We need the glossy top cover of a desktop label printer, including the key that feeds a label. Take the lid's flat top as z = 0, with its centre as origin and y rearward.

The lid's top is 177.6 x 227.6 with 17.8 corners. Four 2.9 mm thread-forming screws come up through seats at z −7, at (±72, −97) and (±78, 87). A round window, 101.3 across, stands through the cover at y 28; its flange, 109.3 across and 1.8 thick, must be trapped. So must the 1.8 thick flange of a light guide at y −75.5. Its lit line is 20 x 29 outside, 2.2 wide, broken for 5 mm at the front, and ends at z 4.

A finger pressing inside that line must close a switch at y −71.5: top at z −3.4, 1.6 N, 0.3 travel. The guide stops the key's edges after 0.8. Indoor use, 50,000 a year.

Gloss comes from a polished mould, so this is ABS, gated on the rear edge. The plate is 2.2 thick, over a recess 1.8 deep that traps both flanges. Four bosses, 6.2 across, reach down to the screw seats.

A separate key would need its own guide and return spring. I make it a tongue of the cover instead. The slot round it follows the lit line with 0.2 clearance, and the break in the line leaves a neck 4.6 wide as the hinge. A blade under the key stops 0.2 above the switch, so the stroke is 0.5 at 17.5 from the neck, a bend of 1.6°.

At the full 2.2 the neck would add about 4 N to the switch's 1.6. Thinned from below to 1.4 it adds about 1 N, since stiffness goes with the cube of thickness. The feed sign is sunk 0.2 into the key, so no printing is needed.

Behind a gloss face, walls thicker than about 60% of the plate, or 1.3, show as sink marks. The boss walls are 1.95 thick, 89%, to hold their screws. So the pilot holes and a ring 1.5 wide round each boss are sunk 0.7 into the plate from below, which leaves 1.5 there. The largest ball that fits into a boss's root is then 1.5 + 1.95² / (4 × 1.5) = 2.1 across, within the plate's own 2.2; on the full plate it would be 2.6. A round pin under the key would be solid at 2.6, twice the limit, so the blade is 1.2 thick and 2.6 from front to rear.

The model, in CadQuery:

```python
"""Top panel. The lid's flat top, z = 0 in the brief, is at z = 116 here."""

from math import radians, tan
import cadquery as cq

WIDTH, LENGTH, HEIGHT, CORNER, WALL = 180, 230, 120, 19, 2.2
LID_TOP = 116
DRAFT = 0.6
CEILING = LID_TOP - WALL
PANEL_UNDER = HEIGHT - WALL
PANEL_INSET, BEVEL_W, BEVEL_H = 1.2, 3.6, 3.2
WINDOW_D = 102
KEY_Y, KEY_W, KEY_L, KEY_LINE, KEY_NECK = -75.5, 20, 29, 2.2, 5
KEY_GAP = 0.2
BOSS = 6.2
PILOT = 2.3
RING, BOSS_ROOT = 1.5, PANEL_UNDER + 0.7  # the plate is thinner at the bosses, against sink marks
PANEL_SCREWS, PANEL_JOINT = [(-72, -97), (72, -97), (-78, 87), (78, 87)], 109
ROLL_Y = 28
BOARD_T = 1.6
BOARD_BOSS = 6.2
KEY_Z = CEILING - BOARD_BOSS - BOARD_T
SWITCH_Y = 4
SWITCH_H = 5


def block(w, l, r, z0, z1, less):
    """A rounded block of w x l at z0, each side of which moves in by less toward z1."""
    start = cq.Sketch().rect(w, l).vertices().fillet(r)
    end = cq.Sketch().rect(w - 2 * less, l - 2 * less).vertices().fillet(r - less)
    return (
        cq.Workplane("XY", origin=(0, 0, z0))
        .placeSketch(start, end.moved(cq.Location(cq.Vector(0, 0, z1 - z0))))
        .loft(ruled=True)
    )


def post(d, z0, z1, at, draft=DRAFT):
    """Round bosses of diameter d at z0, which narrow toward z1 by their draft."""
    height = abs(z1 - z0)
    cone = cq.Solid.makeCone(
        d / 2,
        d / 2 - height * tan(radians(draft)),
        height,
        cq.Vector(0, 0, 0),
        cq.Vector(0, 0, 1 if z1 > z0 else -1),
    )
    return (
        cq.Workplane("XY", origin=(0, 0, z0))
        .pushPoints(at)
        .eachpoint(lambda loc: cone.moved(loc), True)
    )


def key_outline(grow):
    """The light's line round the key, broken at the front."""
    plane = cq.Workplane("XY", origin=(0, KEY_Y, PANEL_UNDER))
    inner = (
        plane.rect(KEY_W - 2 * (KEY_LINE + grow), KEY_L - 2 * (KEY_LINE + grow))
        .extrude(WALL)
        .edges("|Z")
        .fillet(0.8)
    )
    neck = (
        cq.Workplane("XY", origin=(0, KEY_Y - KEY_L / 2, PANEL_UNDER))
        .rect(KEY_NECK - 2 * grow, 8)
        .extrude(WALL)
    )
    return (
        cq.Workplane("XY", origin=(0, KEY_Y, PANEL_UNDER))
        .rect(KEY_W + 2 * grow, KEY_L + 2 * grow)
        .extrude(WALL)
        .edges("|Z")
        .fillet(2.5 + grow)
        .cut(inner)
        .cut(neck)
        .edges("|Z")
        .filter(lambda e: abs(e.Center().x) < KEY_NECK / 2)
        .fillet(0.6 + grow)
    )


w, l, r = WIDTH - 2 * PANEL_INSET, LENGTH - 2 * PANEL_INSET, CORNER - PANEL_INSET
panel = (
    cq.Workplane("XY", origin=(0, 0, LID_TOP))
    .rect(w, l)
    .extrude(HEIGHT - BEVEL_H - LID_TOP)
    .edges("|Z")
    .fillet(r)
    .union(block(w, l, r, HEIGHT - BEVEL_H, HEIGHT, BEVEL_W))
    .cut(block(w - 4.6, l - 4.6, r - 2.3, LID_TOP, PANEL_UNDER, PANEL_UNDER - LID_TOP))
)

pilots = (
    cq.Workplane("XY", origin=(0, 0, PANEL_JOINT))
    .pushPoints(PANEL_SCREWS)
    .circle(PILOT / 2)
    .extrude(BOSS_ROOT - PANEL_JOINT)
)
rings = (
    cq.Workplane("XY", origin=(0, 0, PANEL_UNDER))
    .pushPoints(PANEL_SCREWS)
    .circle(BOSS / 2 + RING)
    .extrude(BOSS_ROOT - PANEL_UNDER)
)
panel = panel.cut(rings).union(post(BOSS, BOSS_ROOT, PANEL_JOINT, PANEL_SCREWS)).cut(pilots)

length = PANEL_UNDER - (KEY_Z + BOARD_T + SWITCH_H + KEY_GAP)
blade = block(1.2, 2.6, 0.3, PANEL_UNDER, PANEL_UNDER - length, length * tan(radians(DRAFT)))
panel = panel.union(blade.translate((0, KEY_Y + SWITCH_Y, 0)))  # presses the switch

window = cq.Workplane("XY", origin=(0, ROLL_Y, PANEL_UNDER)).circle(WINDOW_D / 2).extrude(WALL)
panel = panel.cut(window).cut(post(WINDOW_D + 1.6, HEIGHT, HEIGHT - 0.8, [(0, ROLL_Y)], draft=45))

hinge = (
    cq.Workplane("XY", origin=(0, KEY_Y - KEY_L / 2 + 1.5, PANEL_UNDER))
    .rect(KEY_NECK + 2, 4)
    .extrude(0.8)
)
panel = panel.cut(key_outline(0.2)).cut(hinge)  # the key's hinge

# feed sign, sunk in the key
frame = cq.Workplane("XY", origin=(0, KEY_Y + 1, HEIGHT)).rect(9, 14).rect(7, 12).extrude(-0.2)
lines = (
    cq.Workplane("XY", origin=(0, KEY_Y + 1, HEIGHT))
    .rarray(1, 3, 1, 3)
    .rect(4.4, 1)
    .extrude(-0.2)
)
result = panel.cut(frame).cut(lines)
```
